The winch on our sampling boat needs a lid over its front and forward top, opened by one hand to reach the hose.

From the drum's axis (u aft, v up), the edges of the two side plates that it closes on run from (-115, -78) up to (-115, 77), slope back to (-78, 170), then run level; these corners are rounded to 8 mm. The plates' outer faces are 296 mm apart. A fixed rear cover starts at u -14, on the same level.

Two hinges are centred 77 mm either side of the middle with their pin at u -15; each has two 4 mm rivets 24 mm apart, at u -30. A handle on the front has four 4 mm rivets, at 74 mm either side and v 14 and 30. A magnet, 12 × 18 mm, is glued inside at 135 mm to port, v -63.

Open deck, rain and sun. Thirty a year.

The plates already close the sides, so the lid can be one strip of sheet that follows their edges. I laser-cut it from aluminium 5052 and give it two bends, with an 8 mm inside radius to match the plates' corners. The two bends also stiffen it across its width.

At 1.5 mm it weighs about 0.4 kg, which one hand lifts easily. It is 296 mm wide, flush with the plates' outer faces. The top ends at u -16, which leaves 2 mm to the rear cover under the hinge pins. The front ends at v -72, level with the lower edge of the magnet.

All eight rivet holes are 4.1 mm and cut with the outline. Hands touch the long edges, so these are broken by 0.3 mm with a brush. That also helps the powder coat to hold there, where it would otherwise be thin.

The model, in build123d:

```python
"""Front cover."""

import math
from build123d import *

PORT = (1, 0, 0)
STARBOARD = (-1, 0, 0)
AFT = (0, 1, 0)
FORE = (0, -1, 0)
SIDES = (1, -1)
EDGE_BREAK = 0.3  # brushed onto the cut edges of the large panels before they are coated


def facing(at, way, across=None):
    """The place at which a piece's +Z looks along way."""
    across = across or {PORT: AFT, STARBOARD: AFT, AFT: STARBOARD}.get(way, PORT)
    return Plane(at, x_dir=across, z_dir=way).location


def outline(points, plane=Plane.XY):
    """A face through corners (u, v); a third number rounds the corner, or chamfers it if negative."""
    edges, ends = [], []
    for a, b, c in zip(points[-1:] + points[:-1], points, points[1:] + points[:1]):
        corner, size = Vector(b[:2]), b[2] if len(b) > 2 else 0
        back, on = (Vector(a[:2]) - corner).normalized(), (Vector(c[:2]) - corner).normalized()
        half = math.radians(back.get_angle(on)) / 2
        cut = size / math.tan(half) if size > 0 else -size
        ends.append((corner + back * cut, corner + on * cut))
        if size > 0:
            edges.append(Edge.make_three_point_arc(ends[-1][0], corner + (back + on).normalized() * (size / math.sin(half) - size), ends[-1][1]))
        elif size:
            edges.append(Edge.make_line(*ends[-1]))
    edges += [Edge.make_line(a[1], b[0]) for a, b in zip(ends, ends[1:] + ends[:1]) if (a[1] - b[0]).length > 1e-6]
    return plane * Face(Wire.combine(edges)[0])


def folded(line, thickness, radius, plane):
    """The section of a bent sheet: line is one face of it, and the metal lies to its left."""
    points = [Vector(p) for p in line]
    lefts = [Vector(-(b - a).Y, (b - a).X).normalized() for a, b in zip(points, points[1:])]
    near, far = [], []
    for p, a, b in zip(points, lefts[:1] + lefts, lefts + lefts[-1:]):
        turn, q = a.cross(b).Z, p + (a + b) * (thickness / (1 + a.dot(b)))
        radii = (0, 0) if abs(turn) < 1e-9 else (radius + thickness, radius) if turn > 0 else (radius, radius + thickness)
        near.append((p.X, p.Y, radii[0]))
        far.append((q.X, q.Y, radii[1]))
    return outline(near + far[::-1], plane)


HINGE_HOLES = [(s * 12, 15) for s in SIDES]
RIVET_HOLE = {3: 3.1, 4: 4.1}
PLATE_X, PLATE_T = 142, 6  # inner face
OUTER_X = PLATE_X + PLATE_T
FRONT_U = -115
TOP_V = 170
KNEE_V = 77
BROW_U = -78
COVER_T, COVER_R = 1.5, 8
COVER_HINGE_X, COVER_HINGE_U = 77, -15
GRIP_V = 22
GRIP_RIVETS = [(s * 74, t * 8) for s in SIDES for t in SIDES]


def front_cover_panel():
    with BuildPart() as p:
        extrude(folded([(FRONT_U, -72), (FRONT_U, KNEE_V), (BROW_U, TOP_V), (COVER_HINGE_U - 1, TOP_V)], COVER_T, COVER_R, Plane.YZ), OUTER_X, both=True)
        with Locations(*[(s * COVER_HINGE_X + a, COVER_HINGE_U - b, TOP_V) for s in SIDES for a, b in HINGE_HOLES]):
            Hole(RIVET_HOLE[4] / 2, COVER_T)
        with Locations(*[facing((x, FRONT_U, GRIP_V + v), FORE) for x, v in GRIP_RIVETS]):
            Hole(RIVET_HOLE[4] / 2, COVER_T)
    return p.part


panel = front_cover_panel()
thickness = COVER_T

with BuildPart() as p:
    add(panel)
    rim = p.faces().filter_by(GeomType.PLANE).filter_by(lambda f: 2 * f.area / f.outer_wire().length < thickness)
    chamfer(rim.edges().filter_by(GeomType.LINE).filter_by(lambda e: e.length > 2 * thickness), EDGE_BREAK)

result = p.part
```
